Behind a 1 mm sheet-steel face, a handle's post is pulled outwards with up to 150 N, more than the sheet can bear alone. This part must carry that pull into the face's side flange. The post's M4 screw, with a 9 mm washer, lies 16 mm from the flange's inner surface. Two M3 countersunk screws come through the flange 12 mm behind the back of the face, 7 mm above and below the post's axis, and reach 4 mm past the flange. Another wall begins 20 mm behind the face. Exhaust holes fill a circle of 59 mm radius, whose centre is 48.5 mm inboard of the post and 46 mm along the face from it; they should stay open. Four go into each module, 16,000 a year.

An angle in 3 mm galvanised steel joins the two faces directly. At 16,000 a year a small compound die pays, followed by one bend at a radius of one thickness. The M3 holes are drilled and tapped after bending, to keep their place; 3 mm of steel gives them six threads.

The part is 26 mm wide. The moment is at most 150 × 16 = 2,400 N mm. Across the two screw holes 20 mm of width remains, 30 mm³, so the stress is 80 MPa. In 1 mm sheet of that width it would be nine times as high.

The leg is 18 mm long and ends 2 mm short of the wall behind. The tab reaches 23 mm from the flange, past the screw, and tapers, because a square end would lie over the exhaust holes. The post's hole is 4.8 mm: its play lets the leg lie flat on the flange before the screw is tightened.

CAD program (FreeCAD, mm):

```python
"""Handle bracket. Its leg lies against the flange with z = 0, and its tab against the face with x = 0."""

import math

import FreeCAD as App
import Part
from FreeCAD import Vector

T = 1
FACE_W = 131
HANDLE_W = 97
BRACKET_T, BRACKET_R, BRACKET_W, BRACKET_LEG = 3, 3, 26, 18
BRACKET_BEND, BRACKET_X = BRACKET_T + BRACKET_R, FACE_W / 2 - T
TAB_L, TAB_ANGLE, TAB_R = 23, 65, 4
TAB_HOLE = 4.8  # its play lets the bracket lie against the flange
BRACKET_SCREW_Y = 13
BRACKET_SCREW_PITCH = 14

leg = Part.makeBox(
    BRACKET_LEG - BRACKET_BEND, BRACKET_W, BRACKET_T, Vector(BRACKET_BEND, -BRACKET_W / 2, 0)
)
corners = [
    e for e in leg.Edges
    if e.BoundBox.XMin > BRACKET_LEG - 0.01 and e.BoundBox.YLength < 0.01
]
leg = leg.makeFillet(TAB_R, corners)
for y in (-1, 1):
    screw = Vector(BRACKET_SCREW_Y - T, y * BRACKET_SCREW_PITCH / 2, 0)
    leg = leg.cut(Part.makeCylinder(3 / 2, BRACKET_T, screw))  # M3

bend_start = Vector(BRACKET_BEND, -BRACKET_W / 2, BRACKET_BEND)
bend = (
    Part.makeCylinder(BRACKET_BEND, BRACKET_W, bend_start, Vector(0, 1, 0))
    .cut(Part.makeCylinder(BRACKET_R, BRACKET_W, bend_start, Vector(0, 1, 0)))
    .common(Part.makeBox(BRACKET_BEND, BRACKET_W, BRACKET_BEND, Vector(0, -BRACKET_W / 2, 0)))
)

tab_top = BRACKET_W / 2 - (TAB_L - BRACKET_BEND) / math.tan(math.radians(TAB_ANGLE))
outline = Part.makePolygon([
    Vector(0, -BRACKET_W / 2, BRACKET_BEND),
    Vector(0, BRACKET_W / 2, BRACKET_BEND),
    Vector(0, tab_top, TAB_L),
    Vector(0, -tab_top, TAB_L),
    Vector(0, -BRACKET_W / 2, BRACKET_BEND),
])
tab = Part.Face(outline).extrude(Vector(BRACKET_T, 0, 0))
corners = [
    e for e in tab.Edges
    if e.BoundBox.ZMin > TAB_L - 0.01 and e.BoundBox.YLength < 0.01
]
tab = tab.makeFillet(TAB_R, corners)
tab = tab.cut(
    Part.makeCylinder(
        TAB_HOLE / 2, BRACKET_T, Vector(0, 0, BRACKET_X - HANDLE_W / 2), Vector(1, 0, 0)
    )
)

result = leg.fuse(bend).fuse(tab).removeSplitter()
Part.show(result)
```
